- Keeps trays straight on a belt conveyor between two magazines. One rail on each side, 240 a year in all.
- Datum: conveyor's middle line (y), its mid-length (x), top of the belts (z).
- Trays: 150 mm wide, travelling toward +x. They leave the first magazine with up to 1 mm of side play each way.
- At x = 150 a lift raises the tray 6 mm. The rail must still hold it.
- Risers: tops at z = 3, with M4 screw places at y = 86 and x = -363, -331, -63, -31, 331 and 363.
- Magazine plates end at x = -390 and begin again at x = 376, at the rail's height.
- Side load from a tray: 7 N at most.

A tray must enter easily and then run closely guided. I set the rail's face at y = 75.4, which leaves 0.4 mm a side. At the entry end the face is cut back 2 mm over 15 mm, so the mouth stands at 77.4 and catches a tray that is 1 mm off.

The rail is 6061-T6 bar, 15 x 6 mm, sawn to 760 mm. It runs from x = -386 to 374, just short of both magazine plates. Lying on the risers it covers z = 3 to 9, so a tray raised by 6 mm still overlaps it by 3.

The longest free span is 362 mm. There 7 N bends it by 7 x 362³ / (48 x 70,000 x 1,687) = 0.06 mm.

Only the lead-in is milled; six 4.5 mm holes are drilled in a jig. The rail is alike above and below, so turned over it serves the other side with its mouth still at the entry.

The part in build123d (millimetres):

```python
"""Guide rail.

x is the conveyor's. y = 0 is the line of the screws, 86 from the conveyor's middle, and y runs toward the trays.
z = 0 is half way up the rail, 6 above the belts.
"""

from build123d import *

PROFILE_OUT = 82
SIDE_T = 8
SIDE_MID = PROFILE_OUT + SIDE_T / 2
SUPPORT_X = (-347, -47, 347)
SUPPORT_SCREW = 16
GUIDE_FROM = -386
GUIDE_TO = 374
GUIDE_W = 15
GUIDE_T = 6
RAIL_IN = 75.4  # the rails hold a tray closer than the magazines do
RAIL_MOUTH_W, RAIL_MOUTH_L = 2, 15  # lead-in at the end where a tray enters the rails
CLEAR = {2.5: 2.9, 3: 3.4, 4: 4.5, 5: 5.5, 6: 6.6, 8: 9}
HANG = (Align.CENTER, Align.CENTER, Align.MAX)
SIDES = (-1, 1)


def holes(plane, points, d, depth=None):
    with Locations(plane), Locations(*points):
        if depth:
            Cylinder(d / 2, depth, align=HANG, mode=Mode.SUBTRACT)
        else:
            Hole(d / 2)


def block(x, y, z, mode=Mode.ADD):
    """A box between two values of x, of y and of z."""
    with Locations((sum(x) / 2, sum(y) / 2, sum(z) / 2)):
        Box(abs(x[1] - x[0]), abs(y[1] - y[0]), abs(z[1] - z[0]), mode=mode)


def about(size):
    return -size / 2, size / 2


def outline(points, plane=Plane.XY, radius=0):
    with BuildSketch(plane) as sketch:
        with BuildLine():
            Polyline(*points, close=True)
        make_face()
        if radius:
            fillet(sketch.vertices(), radius)
    return sketch.sketch


with BuildPart() as rail:
    face = SIDE_MID - RAIL_IN
    block((GUIDE_FROM, GUIDE_TO), (face - GUIDE_W, face), about(GUIDE_T))
    extrude(outline([(GUIDE_FROM, face - RAIL_MOUTH_W), (GUIDE_FROM + RAIL_MOUTH_L, face), (GUIDE_FROM, face)]), GUIDE_T, both=True, mode=Mode.SUBTRACT)
    holes(Plane.XY, [(x + s * SUPPORT_SCREW, 0) for x in SUPPORT_X for s in SIDES], CLEAR[4])

result = rail.part
```
